Each clean-water tank on a ride-on scrubber arches over a rear wheel. This is the wall next to the driver, and it also screens him from the tyre.

Datum: the wall's lower front corner; x to the rear, z up.
- Front sheet along x = 0, top sheet at z = 1,090, rear sheet at x = 1,370, all welded on. Their bends have a 6 mm outside radius.
- Tank floor at z = 0, back to x = 255. From there a wheel arch of 675 mm radius about (930, 120) closes the tank.
- The axle housing, 125 mm square about (930, 120), passes through the plane of the wall.
- On the left of the machine the hot tailpipe, 42 mm in diameter, also passes through that plane, about (835, 90).
- A mounting angle is welded on at x = 170 to 250, up to z = 65.
- Two M12 bolts at (1,297, 590) and (1,335, 590) carry 1.3 kN and must not leak.
- Water and detergent to the top.
- 80 a year, for left and right.

A flat wall with no bends serves both sides of the machine. It is 3 mm S235, laser cut, then painted with the welded tank.

The largest clear circle between the front, the top and the arch is about 550 mm across. Even under the 10.7 kPa at the very bottom its edge stress would be 0.75 × 0.0107 × 276² / 3² = 68 MPa, so the wall needs no stiffener.

The sheet runs on below the arch as the tyre screen. A step at x = 800 and z = 230 keeps it 67 mm ahead of the axle housing and 47 mm above it, with rounded corners. The tailpipe runs in the gap ahead of the housing, 14 mm behind the sheet's edge, so the step can't move back to screen more of the tyre. The top corners have a 6 mm radius to follow the bends of the joining sheet.

The bolt holes lie at least 46 mm clear below the arch, outside the water, so they need no seal. They are 16 mm for M12, which leaves 4 mm to line up the welded tanks.

The part in FreeCAD (millimetres):

```python
"""Tank inner side."""

import FreeCAD as App
import Part
from FreeCAD import Vector

SKIN = 3
REAR_R = 650
ANGLE_HOLES = (40, 78)
TANK_X = -930
TANK_Z = 530
TANK_L = 1370
TANK_H = 1090
AXLE = (-TANK_X, REAR_R - TANK_Z)
TIE_Z = 1120
REC_X = 445


def outline(corners):
    """A plate of corners (u, v) or (u, v, radius)."""
    points = [Vector(c[0], -SKIN / 2, c[1]) for c in corners]
    plate = Part.Face(Part.makePolygon(points + points[:1])).extrude(Vector(0, SKIN, 0))
    for u, v, r in [c for c in corners if len(c) == 3]:
        middle = Vector(u, 0, v)
        edge = min(plate.Edges, key=lambda e: e.CenterOfMass.distanceToPoint(middle))
        plate = plate.makeFillet(r, [edge])
    return plate


x, z = AXLE[0] - 130, AXLE[1] + 110
plate = outline([(0, 0), (x, 0, 30), (x, z, 60), (TANK_L, z, 30), (TANK_L, TANK_H, 2 * SKIN), (0, TANK_H, 2 * SKIN)])
holes = [
    Part.makeCylinder(16 / 2, 2 * SKIN, Vector(REC_X - TANK_X - h, -SKIN, TIE_Z - TANK_Z), Vector(0, 1, 0))
    for h in ANGLE_HOLES
]

result = plate.cut(holes)
Part.show(result)
```
